This shell closes the front of a small lock motor. Frame: x from the lead's end, y from mid-height, z from the unit's back; mm.
- Body: seam at z 9.3, outline 30 x 14.2, walls 0.9; ribs on its side walls end at x 22.95, and its lead notch, 7.2 wide, must be shut down to z 7.7.
- Four 1.4 x 8 screws, heads Ø2, at x 1.6 and 28.4, y ±5.5; they need 3 mm of thread in the body.
- Motor 12 high, 10 long, at (7.1, 0), up to z 17; tail Ø4 to 17.6; wires to 19.6. Catch it in a fall.
- Pin ends: Ø1 at (14.455, 1.706), z 10.5; Ø1.2 at (18.106, -1.710), z 13.5. Their gears end at z 7.5 and 11.
- Bush Ø4/Ø6 x 3 at (23.7, 0), z 10.9 to 13.9; 170 N. Behind it a wheel Ø9.4 turns, up to z 10.7.
- Outside, a pinion Ø12.1 turns there from z 15.2 to 19.5.
- Depth limit z 24; label 3.5 x 12; 500,000 yearly.

The motor needs depth and the pinion needs room, so the face steps down at x 14.3, from z 21 to 14.7. That leaves 0.5 mm behind the pinion. The shell is injection moulded in PA6-GF30, with 0.9 mm side walls and 1.0 mm faces.

All four screws seat at z 13.9, so one screw length serves both levels and 3.4 mm of it bites in the body. On the raised block this makes the counterbores 7.1 mm deep, and beside them the side walls thin to 0.45 mm, in strips under 2 mm wide.

The bush carries the largest load. Its seat is tied to the top and bottom walls, and twelve flats crush to hold it. Both pin bosses are tied to walls as well. Tongues 1.3 mm long reach into the body around the output shaft and locate the cover there, and the bridge over the lead keeps it from turning. Two ribs and a ring stop 0.15 mm short of the motor. A shallow panel takes the label.

CAD program (CadQuery, mm):

```python
"""Cover."""

import math
import cadquery as cq

LENGTH, HEIGHT, DEPTH = 30, 14.2, 21
SEAM = 9.3
STEP_X, STEP_Z = 14.3, 14.7
LEAD_END_R, PINION_END_R, RIM_R = 0.8, 0.5, 0.15
DRAFT = 0.5
NOTCH_WIDE = 7.4
NOTCH_LONG = 7.7
PANEL_X, PANEL_WIDE, PANEL_HIGH, PANEL_DEEP = 9.4, 3.8, 12.3, 0.15
WALL, FACE_WALL, BACK_WALL, RIB, INSIDE_R = 0.9, 1.0, 1.2, 0.9, 0.25
LEAD_IN, SMALL_LEAD_IN, SLIP = 0.3, 0.1, 0.05
CRUSH_FLATS, BUSH_PRESS = 12, 0.06  # flats in the bushes' seats, and the interference across them
SCREW_INSET = 1.6
SCREW_SEAT, COUNTERBORE_D = 13.9, 2.1  # the deep holes take a PH000 driver with a 1.5 bar
SCREW_FREE_D = 1.55
COVER_BOSS_R = 1.8
SCREWS = [(x, y) for x in (SCREW_INSET, LENGTH - SCREW_INSET) for y in (HEIGHT / 2 - SCREW_INSET, SCREW_INSET - HEIGHT / 2)]
STAGES = [(0.2, 10, 36, 1.0), (0.2, 10, 40, 1.1), (0.2, 10, 40, 1.5), (0.3, 9, 30, 3.2)]
GAP, END_PLAY = 0.3, 0.1  # between wheels and walls, and at each end of a hub
MOTOR_X, OUTPUT_X = 7.1, 23.7
FIRST_ANGLE, LAST_ANGLE = -27, 197  # from the motor to pin 1, from the output to pin 3
LONG_PIN = (1.0, 10)
THICK_PIN = (1.2, 13)
PIN_FLOOR = 0.5
PIN_BOSS_D = 3.0
BORE_PLAY = 0.04
PLATE_T = 0.8
PLATE_SCREW_HEAD_H = 0.4
CAN_FLATS = 10
CAN_L = 12
TAIL_D = 4
TAIL_H = 0.6
MOTOR_ROOM, TAIL_STOP_WALL = 0.15, 0.8  # to the stops in the cover
FRONT_BUSH = (4, 6, 3)
BUSH_LIP = 0.8
BUSH_PROUD = 0.2
SHAFT_FREE_D = 4.4
WHEEL_1_Z = BACK_WALL + GAP
WHEEL_2_Z = WHEEL_1_Z + STAGES[0][3] + GAP
PLATE_Z = WHEEL_2_Z + STAGES[1][3] + GAP
MOTOR_Z = PLATE_Z + PLATE_T
WHEEL_3_Z = MOTOR_Z + PLATE_SCREW_HEAD_H + GAP
WHEEL_4_Z = WHEEL_3_Z + STAGES[2][3] + GAP
COLLAR_Z = WHEEL_4_Z + STAGES[3][3]
PINION_2_TOP, PINION_3_TOP = WHEEL_4_Z, COLLAR_Z + LEAD_IN
FRONT_BUSH_Z = STEP_Z - BUSH_LIP - FRONT_BUSH[2]
LOW_CEILING, HIGH_CEILING = STEP_Z - FACE_WALL, DEPTH - FACE_WALL
INSIDE_Y, MID_WALL_Y = HEIGHT / 2 - WALL, HEIGHT / 2 - WALL / 2
CENTRES = [module * (small + large) / 2 for module, small, large, _ in STAGES]


def polar(length, angle):
    """A vector of this length, at this angle in degrees from x."""
    return cq.Vector(length * math.cos(math.radians(angle)), length * math.sin(math.radians(angle)), 0)


MOTOR_AXIS, OUTPUT_AXIS = cq.Vector(MOTOR_X, 0, 0), cq.Vector(OUTPUT_X, 0, 0)
PIN_1 = MOTOR_AXIS + polar(CENTRES[0], FIRST_ANGLE)
PIN_3 = OUTPUT_AXIS + polar(CENTRES[3], LAST_ANGLE)
SPAN = PIN_3 - PIN_1
SPREAD = math.degrees(math.acos((CENTRES[1] ** 2 + SPAN.Length ** 2 - CENTRES[2] ** 2) / (2 * CENTRES[1] * SPAN.Length)))
PIN_2 = PIN_1 + polar(CENTRES[1], math.degrees(math.atan2(SPAN.y, SPAN.x)) + SPREAD)
SIDE_TONGUE_WIDE, FAR_TONGUE_Y, TONGUE_L, RIB_OUT, RIB_STEP = 1.4, 3.2, 1.3, 1.0, 0.1
POCKET_D, CRADLE_Y = 12.3, 2.2  # the motor's pocket, and the ribs at its far flat


def patch(x0, x1, y0, y1):
    """A rectangle between these edges."""
    return cq.Sketch().push([((x0 + x1) / 2, (y0 + y1) / 2)]).rect(x1 - x0, y1 - y0).reset()


def disc(centre, diameter):
    return cq.Sketch().push([(centre.x, centre.y)]).circle(diameter / 2).reset()


def drafted(sketch, base, tip):
    """A prism from the level base to the level tip, narrowing by the mould's draft."""
    prism = cq.Workplane("XY").placeSketch(sketch).extrude(abs(tip - base), taper=DRAFT)
    if tip < base:
        prism = prism.mirror("XY")
    return prism.translate((0, 0, base))


def bore(diameter, mouth, floor, lead_in=LEAD_IN):
    """The room of a hole from the level mouth to the level floor, with its lead-in."""
    r, way = diameter / 2, math.copysign(lead_in, floor - mouth)
    return (
        cq.Workplane("XZ")
        .polyline([(0, mouth), (r + lead_in, mouth), (r, mouth + way), (r, floor), (0, floor)])
        .close()
        .revolve(360, (0, 0, 0), (0, 1, 0))
    )


def crush_seat(diameter, mouth, floor):
    """The room of a moulded press seat: its flats are crushed, and the arcs between them stand clear."""
    r, way = diameter / 2, math.copysign(2 * LEAD_IN, floor - mouth)
    plane = cq.Workplane("XY", origin=(0, 0, mouth))
    arcs = plane.circle(r + BUSH_PRESS / 2).extrude(floor - mouth)
    flats = (
        cq.Workplane("XY", origin=(0, 0, mouth))
        .polygon(CRUSH_FLATS, (diameter - BUSH_PRESS) / math.cos(math.pi / CRUSH_FLATS))
        .extrude(floor - mouth)
    )
    mouth_cone = (
        cq.Workplane("XZ")
        .polyline([(0, mouth), (r + LEAD_IN, mouth), (r - LEAD_IN, mouth + way), (0, mouth + way)])
        .close()
        .revolve(360, (0, 0, 0), (0, 1, 0))
    )
    return arcs.intersect(flats).union(mouth_cone)


def flatted(diameter, flats):
    """A circle with two flats that face along x."""
    return cq.Sketch().circle(diameter / 2).rect(flats, diameter * 2, mode="i")


def housing_outline():
    return (
        patch(0, LENGTH, -HEIGHT / 2, HEIGHT / 2)
        .vertices("<X")
        .fillet(LEAD_END_R)
        .reset()
        .vertices(">X")
        .fillet(PINION_END_R)
        .reset()
    )


def room_outline(boss_r):
    """The inside of a shell at the seam, between its four screw bosses."""
    return (
        patch(WALL, LENGTH - WALL, -INSIDE_Y, INSIDE_Y)
        .push(SCREWS)
        .circle(boss_r, mode="s")
        .reset()
        .clean()
        .vertices()
        .fillet(2 * INSIDE_R)
        .reset()
    )


def rib_x(y, x0, x1, thick=RIB):
    """The plan of a rib that runs along x."""
    return patch(x0, x1, y - thick / 2, y + thick / 2)


def rib_y(x, y0, y1, thick=RIB):
    return patch(x - thick / 2, x + thick / 2, min(y0, y1), max(y0, y1))


def tongue(sketch, tip):
    """A part of the cover that reaches past the seam into the body, with a lead-in."""
    return drafted(sketch, SEAM, tip).faces("<Z").edges().chamfer(LEAD_IN)


def bridge():
    """The part of the cover's end wall that shuts the notch above the lead; its edge is round where the wires turn out."""
    wide = NOTCH_WIDE - 2 * (SEAM * math.tan(math.radians(DRAFT)) + SLIP)
    return (
        drafted(rib_x(0, 0, WALL, wide), SEAM, NOTCH_LONG)
        .faces("<Z")
        .edges("|X")
        .chamfer(2 * SMALL_LEAD_IN)
        .faces("<Z")
        .edges(">X")
        .fillet(WALL / 2)
    )


def step(x, z):
    """All that lies beyond x and in front of z."""
    return drafted(patch(x, 2 * LENGTH, -HEIGHT, HEIGHT), DEPTH, z)


def cover_skin():
    step_corners = cq.selectors.BoxSelector((STEP_X - 1, -HEIGHT, STEP_Z + 1), (STEP_X + 1, HEIGHT, DEPTH - 1))
    shallow_rim = cq.selectors.BoxSelector((STEP_X + 1, -HEIGHT, STEP_Z - 0.05), (2 * LENGTH, HEIGHT, STEP_Z + 0.05))
    skin = (
        drafted(housing_outline(), SEAM, DEPTH)
        .cut(step(STEP_X, STEP_Z))
        .edges(step_corners)
        .fillet(PINION_END_R)
        .clean()
        .faces(">Z")
        .edges()
        .fillet(RIM_R)
        .clean()
        .edges(shallow_rim)
        .fillet(RIM_R)
    )
    # Label panel
    skin = skin.cut(drafted(rib_y(PANEL_X, -PANEL_HIGH / 2, PANEL_HIGH / 2, PANEL_WIDE), DEPTH, DEPTH - PANEL_DEEP))
    # All four screws seat at one level, so those of the raised face lie deep
    return skin.cut(cq.Workplane("XY", origin=(0, 0, SCREW_SEAT)).pushPoints(SCREWS).circle(COUNTERBORE_D / 2).extrude(DEPTH))


def cover_room():
    low_rim = cq.selectors.BoxSelector((STEP_X, -HEIGHT, LOW_CEILING - 0.05), (2 * LENGTH, HEIGHT, LOW_CEILING + 0.05))
    room = (
        drafted(room_outline(COVER_BOSS_R), SEAM, HIGH_CEILING)
        .cut(step(STEP_X - WALL, LOW_CEILING))
        .faces(">Z")
        .edges()
        .fillet(INSIDE_R)
        .clean()
        .edges(low_rim)
        .fillet(INSIDE_R)
    )
    # The motor's pocket takes a little off the two bosses beside it
    return room.union(drafted(flatted(POCKET_D, CAN_FLATS), SEAM, MOTOR_Z + CAN_L + GAP).translate(MOTOR_AXIS))


flat_far, step_wall, end_wall = MOTOR_X + CAN_FLATS / 2 + MOTOR_ROOM, STEP_X - WALL / 2, LENGTH - WALL
tail_stop, bush_mouth = MOTOR_Z + CAN_L + TAIL_H + MOTOR_ROOM, FRONT_BUSH_Z + BUSH_PROUD
long_pins = ((PIN_2, LONG_PIN, PINION_2_TOP + END_PLAY), (PIN_3, THICK_PIN, PINION_3_TOP + END_PLAY))

cover = cover_skin().cut(cover_room())
# The bridge keeps the cover from turning about its four tongues; behind it the wall is plain, and passes clear of the wires
cover = cover.union(bridge())
# Side and end ribs with their tongues
for side in (1, -1):
    cover = (
        cover
        .union(drafted(rib_y(OUTPUT_X, side * (INSIDE_Y - RIB_OUT - RIB_STEP / 2), side * MID_WALL_Y, SIDE_TONGUE_WIDE + 2 * RIB_STEP), LOW_CEILING, SEAM))
        .union(tongue(rib_y(OUTPUT_X, side * (INSIDE_Y - SLIP - RIB), side * (INSIDE_Y - SLIP), SIDE_TONGUE_WIDE), SEAM - TONGUE_L))
        .union(drafted(rib_x(side * FAR_TONGUE_Y, end_wall - RIB_OUT, end_wall + WALL / 2, RIB + 2 * RIB_STEP), LOW_CEILING, SEAM))
        .union(tongue(rib_x(side * FAR_TONGUE_Y, end_wall - SLIP - RIB, end_wall - SLIP), SEAM - TONGUE_L))
    )
# Stops that catch the motor in a fall: two ribs at its far flat and a ring over its tail
for y in (-CRADLE_Y, CRADLE_Y):
    cover = cover.union(drafted(rib_x(y, flat_far, step_wall), HIGH_CEILING, LOW_CEILING + GAP))
cover = cover.union(drafted(disc(MOTOR_AXIS, TAIL_D), HIGH_CEILING, tail_stop))
cover = cover.cut(drafted(disc(MOTOR_AXIS, TAIL_D - 2 * TAIL_STOP_WALL), tail_stop, HIGH_CEILING))
# Bosses for the free ends of pins 2 and 3, each tied to a wall; the first stands on a buttress, the second is tied to the bush's seat
for pin, _, tip in long_pins:
    cover = cover.union(drafted(disc(pin, PIN_BOSS_D), LOW_CEILING + FACE_WALL / 2, tip))
cover = (
    cover
    .union(drafted(rib_x(PIN_2.y, PIN_2.x - PIN_BOSS_D / 2 - RIB_STEP, step_wall, PIN_BOSS_D - 2 * GAP), HIGH_CEILING, LOW_CEILING + RIB_STEP))
    .union(drafted(rib_y(PIN_2.x, PIN_2.y, MID_WALL_Y), LOW_CEILING, SEAM + GAP))
    .union(drafted(rib_y(PIN_3.x, PIN_3.y, -MID_WALL_Y), LOW_CEILING, bush_mouth + GAP))
    .union(drafted(rib_x(PIN_3.y + GAP, PIN_3.x, OUTPUT_X - FRONT_BUSH[1] / 2, 2 * RIB), LOW_CEILING, bush_mouth + GAP))
)
for pin, (diameter, length), tip in long_pins:
    cover = cover.cut(bore(diameter + BORE_PLAY, tip, PIN_FLOOR + length + GAP, 2 * SMALL_LEAD_IN).translate(pin))
# Seat of the front bush, tied to the top and bottom walls
cover = (
    cover
    .union(drafted(rib_y(OUTPUT_X, -MID_WALL_Y, MID_WALL_Y), LOW_CEILING, bush_mouth + GAP))
    .union(drafted(disc(OUTPUT_AXIS, FRONT_BUSH[1] + 2 * FACE_WALL), LOW_CEILING, bush_mouth))
    .cut(crush_seat(FRONT_BUSH[1], bush_mouth, STEP_Z - BUSH_LIP).translate(OUTPUT_AXIS))
    .cut(cq.Workplane("XY").center(OUTPUT_X, 0).circle(SHAFT_FREE_D / 2).extrude(DEPTH))
    .cut(cq.Workplane("XY", origin=(0, 0, SEAM)).pushPoints(SCREWS).circle(SCREW_FREE_D / 2).extrude(SCREW_SEAT - SEAM))
)

result = cover
```
